- The user turns a dividing head's crank by this handle, and pulls it outward to free the index pin.
- Distances are outward from the crank arm's face.
- Sleeve fixed in the arm: 14.3 in diameter, ends at 41. The handle slides on it, and comes to rest against its end when the pin is seated.
- Pin stem: 4.96 in diameter, ends at 60.5, with a 3 mm cross hole at 57. Spring pin 3 x 20.
- Pull: 10 mm against up to 15 N, with oily fingers. Turning force up to 77 N.
- At its lowest the handle's axis passes 15 above the machine table.
- 1,500 a year.

Two grips are wanted: a smooth one to crank with, and a rough one to pull. The handle is 22 mm in diameter for 35 mm, then 24 mm for the last 17 mm, which is knurled. The step and the knurl let oily fingers pull 15 N. At 12 mm radius it still clears the table by 3 mm.

That is room for the handle, but not for the fingers round it: they need about 25 mm, so 22 mm is missing, and the table can crush them. A thinner handle can't mend this, as its axis passes only 15 mm up. So the head's instructions call for a table slot with its middle at most 75 mm from the table's edge on the crank's side. The handle starts 100 mm from that middle, and so turns at least 25 mm outside the table. Where no slot lies so near the edge, they call for a riser block at least 22 mm high under the head, which brings the 3 mm up to 25 mm.

It starts 13 mm out from the arm and is 52 mm long. A 14.5 mm bore, 28 mm deep, runs on the sleeve. Its floor lands on the sleeve's end and so sets how deep the pin goes. Pulled out 10 mm, 18 mm of sleeve is still inside, so the handle does not rock loose.

A 5 mm bore takes the stem and stops 4 mm short of the outer end, which stays closed against chips. The 20 mm cross pin lies wholly inside the 24 mm diameter.

All of it is turned from free-cutting steel bar, then cross-drilled and blackened.

The model, in CadQuery:

```python
"""Crank handle.

z = 0 is its inner end, 13 mm out from the crank arm's face; z points outward.
STEM_END and the sizes named _X count from the dividing head's middle plane, where the arm's face is at 87.
"""

from math import cos, radians, sin
import cadquery as cq

SNUG = 0.02
EDGE = 0.5
SLEEVE_X = 72
SLEEVE_L = 56
SLEEVE_D = 14.5
STEM_D = 5
# Room for fingers: the table ends at least 25 short of GRIP_X, or the head stands at least 22 higher
GRIP_X, GRIP_L, GRIP_D, KNURL_D, KNURL_L = 100, 52, 22, 24, 17
KNURL_TEETH, KNURL_ROWS, KNURL_PITCH, KNURL_DEPTH = 42, 13, 1, 0.25
CROSS_PIN_X = 144
CROSS_PIN_D = 3
STEM_END = 147.5


def polar(r, angle):
    return r * cos(radians(angle)), r * sin(radians(angle))


def handle_blank():
    knurl = (
        cq.Workplane("XY", origin=(0, 0, GRIP_L - KNURL_L))
        .circle(KNURL_D / 2).extrude(KNURL_L)
        .faces(">Z").edges().chamfer(1.5)
        .faces("<Z").edges().chamfer(0.8)
    )
    sleeve = cq.Workplane("XY").circle(SLEEVE_D / 2).extrude(SLEEVE_X + SLEEVE_L - GRIP_X)
    stem = cq.Workplane("XY").circle(STEM_D / 2).extrude(STEM_END + EDGE - GRIP_X)
    cross_pin = (
        cq.Workplane("YZ", origin=(0, 0, CROSS_PIN_X - GRIP_X))
        .circle(CROSS_PIN_D / 2).extrude(KNURL_D, both=True)
    )
    return (
        cq.Workplane("XY")
        .circle(GRIP_D / 2).extrude(GRIP_L - KNURL_L)
        .faces("<Z").edges().chamfer(0.8)
        .union(knurl)
        .cut(sleeve)
        .cut(stem)
        .cut(cross_pin)
    )


def pyramid(base, apex):
    """A solid with flat sides from the base's corners to the apex."""
    outlines = [base] + [[a, b, apex] for a, b in zip(base, base[1:] + base[:1])]
    faces = [cq.Face.makeFromWires(cq.Wire.makePolygon(points, close=True)) for points in outlines]
    return cq.Solid.makeSolid(cq.Shell.makeShell(faces))


diamond = pyramid(
    [cq.Vector(0, *polar(0.85 * KNURL_PITCH, a)) for a in (0, 90, 180, 270)],
    cq.Vector(-KNURL_DEPTH, 0, 0),
)

teeth = []
for k in range(KNURL_ROWS):
    row = (
        cq.Workplane("XY", origin=(0, 0, GRIP_L - KNURL_L + (k + 2) * KNURL_PITCH))
        .polarArray(KNURL_D / 2 + SNUG, 180 * k / KNURL_TEETH, 360, KNURL_TEETH)
        .eachpoint(lambda loc: diamond.moved(loc))
    )
    teeth.extend(row.vals())

result = handle_blank().cut(cq.Workplane(obj=cq.Compound.makeCompound(teeth)))
```
